- Rod of the hydraulic cylinder that helps a robot's shoulder carry its load. It only ever pulls.
- Datum: the face of the rod end (the eye that joins it to the arm), measured back along the rod, mm.
- Rod end: M28x1.5 thread, 29 deep, locked by its own clamping screw.
- Piston: socket 32.04 across, its floor at 460; one M16 x 30 screw holds it from behind, with 24 reaching into the rod.
- Rod seal, guide ring and wiper for a 32 rod slide between about 100 and 430.
- Oil at up to 250 bar pulls with 29 kN. The stroke is 264, several times a minute on three shifts.
- A rubber boot covers the rod, but damp and fine dust get in.
- 800 a year.

Since the rod only pulls, buckling plays no part, and the seals set its diameter at 32 mm. What counts is a surface that stays smooth under them. I turn the rod from quenched and tempered 42CrMo4, grind it, hard-chrome it against wear and damp, and polish the chrome. The 32 mm run is plain from 4 mm behind the rod end's face back to the piston. The seals stay between about 100 and 430, with no step for a seal to cross as it works.

At the front it drops to an M28x1.5 thread, 28 long, and the shoulder seats on the rod end's face. The seals are slid on over this end, and the rod seal's lips are only 30.8 across before fitting. A plain 0.5 mm chamfer would start at 31 mm, so they would catch on the edge and be cut. The run therefore ends in a 15° taper, 3.5 mm long, down to 30.1 mm, with its edges rounded and polished. That leaves the shoulder a seat 0.9 mm wide, enough for a stop, as the thread carries the pull. A 4 mm groove, 25.7 across, lets the threading tool run out. That is the rod's smallest section: 29,000 / 519 mm² = 56 MPa, low enough for millions of pulls.

The rear end has an M16 thread 28 deep, which takes the piston's screw with 4 mm to spare. The piston needs no collar, because the rod's own end seats in its socket.

CAD program (build123d, mm):

```python
"""Piston rod. z = 0 is the end that seats in the piston; z runs toward the rod end, whose face lies at z = 460."""

import math
from collections import namedtuple
from itertools import groupby
from build123d import *

STOCK = 4  # on cast faces that are machined
LEAD_IN = 0.8
EDGE = 0.5  # chamfer on turned corners
BROKEN = 0.4
PITCH = {3: 0.5, 4: 0.7, 5: 0.8, 6: 1, 8: 1.25, 10: 1.5, 12: 1.75, 16: 2, 18: 1.5, 20: 2.5}
NOTCH_ANGLE, NOTCH_DEPTH = 120, 2  # of a vee notch: the angle between its flanks, and its depth; this rod has none
ROD_D = 32
ROD_LENGTH = 460
ROD_END_THREAD = (28, 1.5, 28)
SEAL_TAPER = (3.5, 15, 2, 0.2)  # leads the rod seal's lips, 30.8 across, onto the rod: length, angle, radii of its edges at the run and at the shoulder; polished
X, Y, Z = Vector(1, 0, 0), Vector(0, 1, 0), Vector(0, 0, 1)


def polar(r, angle):
    return r * math.cos(math.radians(angle)), r * math.sin(math.radians(angle))


def face_at(x, y, z, out):
    """A work plane that looks along out; its first axis is X, or Y where it looks along X."""
    return Plane((x, y, z), x_dir=Y if abs(out.X) > 0.99 else X, z_dir=out)


def on(plane, spots=((0, 0),), turn=0):
    return [plane.location * Pos(u, v) * Rot(0, 0, turn) for u, v in spots]


def spun(profile, plane=Plane.XY):
    """A body of revolution about the plane's normal from (radius, height) or (radius, height, corner radius)."""
    with BuildPart(mode=Mode.PRIVATE) as part:
        with BuildSketch(Plane.XZ) as sketch:
            Polygon(*[p[:2] for p in profile], align=None)
            for r, z, radius in (p for p in profile if len(p) == 3):
                fillet(sketch.vertices().sort_by_distance((r, z, 0))[0], radius)
        revolve(axis=Axis.Z)
    return plane.location * part.part.solid()


def tube(outer, inner, z0, z1, plane=Plane.XY):
    return spun([(inner / 2, z0), (outer / 2, z0), (outer / 2, z1), (inner / 2, z1)], plane)


def outline(corners, radius=0):
    """A flat face with rounded corners; a third number is that corner's own radius."""
    with BuildSketch(mode=Mode.PRIVATE) as sketch:
        Polygon(*[c[:2] for c in corners], align=None)
        for c in corners:
            if r := c[2] if len(c) == 3 else radius:
                fillet(sketch.vertices().sort_by_distance((*c[:2], 0))[0], r)
    face = sketch.sketch.face()
    return face if face.normal_at().Z > 0 else -face


def box_outline(u0, u1, v0, v1, radius=0):
    return outline([(u0, v0), (u1, v0), (u1, v1), (u0, v1)], radius)


def prism(face, z0, z1, plane=Plane.XY):
    return plane.location * Solid.extrude(Pos(0, 0, z0) * face, Z * (z1 - z0))


def cut(*tools):
    add(list(tools), mode=Mode.SUBTRACT)


Facing = namedtuple("Facing", "name at d over rough spigot", defaults=(STOCK + 4, 0, 0))  # a round face; rough: the hole in it; spigot: (diameter, height) left standing
Flat = namedtuple("Flat", "name at size over corner rough", defaults=(STOCK + 4, 32, 0))  # an oblong face (u0, u1, v0, v1), with the corners that its cutter leaves
Seat = namedtuple("Seat", "name at d depth rough top fit lead_in", defaults=(0, 0, True, LEAD_IN))  # a bore from top down to depth; rough: its size before
LeadIn = namedtuple("LeadIn", "name at d")  # of a bore that is cut from its other end
Slot = namedtuple("Slot", "name at ends width depth")
ArcSlot = namedtuple("ArcSlot", "name at r middle swing width depth")
Vee = namedtuple("Vee", "name at ends")  # a vee notch
Groove = namedtuple("Groove", "name at d top width bore")  # a circlip's groove
Shoulder = namedtuple("Shoulder", "name at d top width rim")  # the far face of a flange, cut from its rim in to d
Rim = namedtuple("Rim", "name at d", defaults=(0,))  # the outline of a milled face is broken; d: if it is round
Holes = namedtuple("Holes", "name at spots d depth kind sink over pitch", defaults=("drill", None, 0, None))  # kind: drill, jig drill, flat, ream, tap or tap through; sink: (diameter, depth); pitch: if fine


def tap_drill(d, pitch=None):
    return round(d - (pitch or PITCH[d]) + 0.01, 1)


def drill_depth(holes):
    return holes.depth + {"tap": 3 * PITCH.get(holes.d, 0), "ream": 2}.get(holes.kind, 0)


def cutters(f):
    """What a milled feature takes away."""
    if isinstance(f, Facing):
        if not f.spigot:
            return [tube(f.d, 0, 0, f.over, f.at)]
        r, h = f.spigot[0] / 2, f.spigot[1]
        return [spun([(r, 0), (f.d / 2, 0), (f.d / 2, f.over), (0, f.over), (0, h), (r - LEAD_IN, h), (r, h - LEAD_IN)], f.at)]
    if isinstance(f, Flat):
        return [prism(box_outline(*f.size, f.corner), 0, f.over, f.at)]
    if isinstance(f, Seat):
        r, c = f.d / 2, f.lead_in * f.fit
        mouth = [(r, -f.top - c), (r + c, -f.top)] if c else [(r, -f.top)]
        return [spun([(0, -f.depth), (r, -f.depth), *mouth, (0, -f.top)], f.at)]
    if isinstance(f, LeadIn):
        return [spun([(0, -LEAD_IN), (f.d / 2, -LEAD_IN), (f.d / 2 + LEAD_IN, 0), (0, 0)], f.at)]
    if isinstance(f, Slot):
        with BuildSketch(mode=Mode.PRIVATE) as slot:
            a, b = (Vector(*end) for end in f.ends)
            SlotCenterPoint((a + b) / 2, b, f.width)
        return [prism(slot.sketch.face(), -f.depth, 2, f.at)]
    if isinstance(f, ArcSlot):
        with BuildSketch(mode=Mode.PRIVATE) as slot:
            SlotArc(Edge.make_three_point_arc(*[polar(f.r, f.middle + k * f.swing) for k in (-1, 0, 1)]), f.width)
        return [prism(slot.sketch.face(), -f.depth, 1, f.at)]
    if isinstance(f, Vee):
        (a, b), half = (Vector(*end) for end in f.ends), NOTCH_DEPTH * math.tan(math.radians(NOTCH_ANGLE / 2))
        flanks = prism(outline([(0, -NOTCH_DEPTH), (half, 0), (half, 1), (-half, 1), (-half, 0)]), 0, (b - a).length, Plane(a, x_dir=Z.cross(b - a), z_dir=b - a))
        return [f.at.location * flanks.fuse(*[Pos(end) * spun([(0, -NOTCH_DEPTH), (half, 0), (half, 1), (0, 1)]) for end in (a, b)])]
    if isinstance(f, Groove):
        return [tube(f.d, 0, -f.top - f.width, -f.top, f.at)]
    if isinstance(f, Rim):
        return [spun([(f.d / 2 - BROKEN, 0), (f.d / 2 + 2, 0), (f.d / 2 + 2, -2 - BROKEN)], f.at)]
    if isinstance(f, Shoulder):
        return [tube(f.rim + 20, f.d, -f.top - f.width, -f.top, f.at)]
    r, deep = f.d / 2, drill_depth(f)
    core = tap_drill(f.d, f.pitch) / 2 if f.kind == "tap" else r - 0.15 if f.kind == "ream" else r
    point = 0 if f.kind == "flat" else core * math.tan(math.radians(31 if f.kind == "jig drill" else 20))
    profile = [(0, -deep - point), (core, -deep)] + [(core, -f.depth), (r, -f.depth)] * (core != r)
    profile += [(r, -f.sink[1]), (f.sink[0] / 2, -f.sink[1]), (f.sink[0] / 2, f.over)] if f.sink else [(r, f.over)]
    hole = spun(profile + [(0, f.over)])
    return [place * hole for place in on(f.at, f.spots)]


def rim_of(all_faces, plane):
    """The outline of the face that lies in the plane; of several, the nearest to its origin."""
    flat = [face for face in all_faces.filter_by(GeomType.PLANE) if face.normal_at().dot(plane.z_dir) > 0.9999 and abs(plane.to_local_coords(face.center()).Z) < 0.001]
    return min(flat, key=lambda face: face.distance_to(plane.origin)).outer_wire()


def machine(features):
    for follows_outline, run in groupby(features, lambda f: isinstance(f, Rim) and not f.d):
        if follows_outline:
            chamfer([edge for rim in run for edge in rim_of(faces(), rim.at).edges()], BROKEN)
        else:
            cut(*[tool for feature in run for tool in cutters(feature)])


Round = namedtuple("Round", "outside inside grooves recesses square", defaults=((), (), (), ()))


def length_of(shape):
    return sum(length for _, length in shape.outside)


def contour(steps, way, square=()):
    """(radius, z) along the steps, with their free corners chamfered; way is 1 outside and -1 inside."""
    points, z = [], 0
    for k, (d, length) in enumerate(steps):
        ends = []
        for j, at in ((k - 1, z), (k + 1, z + length)):
            drop = way * (d - steps[j][0]) / 2 if 0 <= j < len(steps) else 2 * EDGE
            ends.append(EDGE if d and drop >= 2 * EDGE and at not in square else 0)
        points += [(d / 2 - way * ends[0], z)] * bool(ends[0]) + [(d / 2, z + ends[0]), (d / 2, z + length - ends[1])] + [(d / 2 - way * ends[1], z + length)] * bool(ends[1])
        z += length
    return points


def turned(shape):
    """Revolves the shape into the part that is being built."""
    inside = list(shape.inside)
    if (rest := length_of(shape) - sum(length for _, length in inside)) > 1e-6:
        inside.append((0, rest))
    add(spun(contour(shape.outside, 1, shape.square) + contour(inside, -1, shape.square)[::-1]))
    for d, z, width in shape.grooves:
        cut(tube(d + 20, d, z, z + width))
    for d, z, width in shape.recesses:
        cut(tube(d, 0, z, z + width))


PISTON_ROD = Round([(ROD_D, ROD_LENGTH), ROD_END_THREAD[::2]], (), [(ROD_END_THREAD[0] - 2.3, ROD_LENGTH, 4)])


def piston_rod_cuts():
    return [Holes("thread", face_at(0, 0, 0, -Z), [(0, 0)], 16, 28, "tap")]


def seal_taper():
    """What the taper takes off the shoulder, with its chamfer."""
    r, length, slope = ROD_D / 2, SEAL_TAPER[0], math.tan(math.radians(SEAL_TAPER[1]))
    return spun([(r - slope * (length + 1), ROD_LENGTH + 1), (r + slope * length, ROD_LENGTH + 1), (r + slope * length, ROD_LENGTH - 2 * length)])


shape = PISTON_ROD
features = piston_rod_cuts()

with BuildPart() as part:
    turned(shape)
    cut(seal_taper())
    for z, radius in ((ROD_LENGTH - SEAL_TAPER[0], SEAL_TAPER[2]), (ROD_LENGTH, SEAL_TAPER[3])):
        fillet(part.edges().filter_by(GeomType.CIRCLE).sort_by_distance((ROD_D / 2, 0, z))[0], radius)
    machine(features)

result = part.part
```
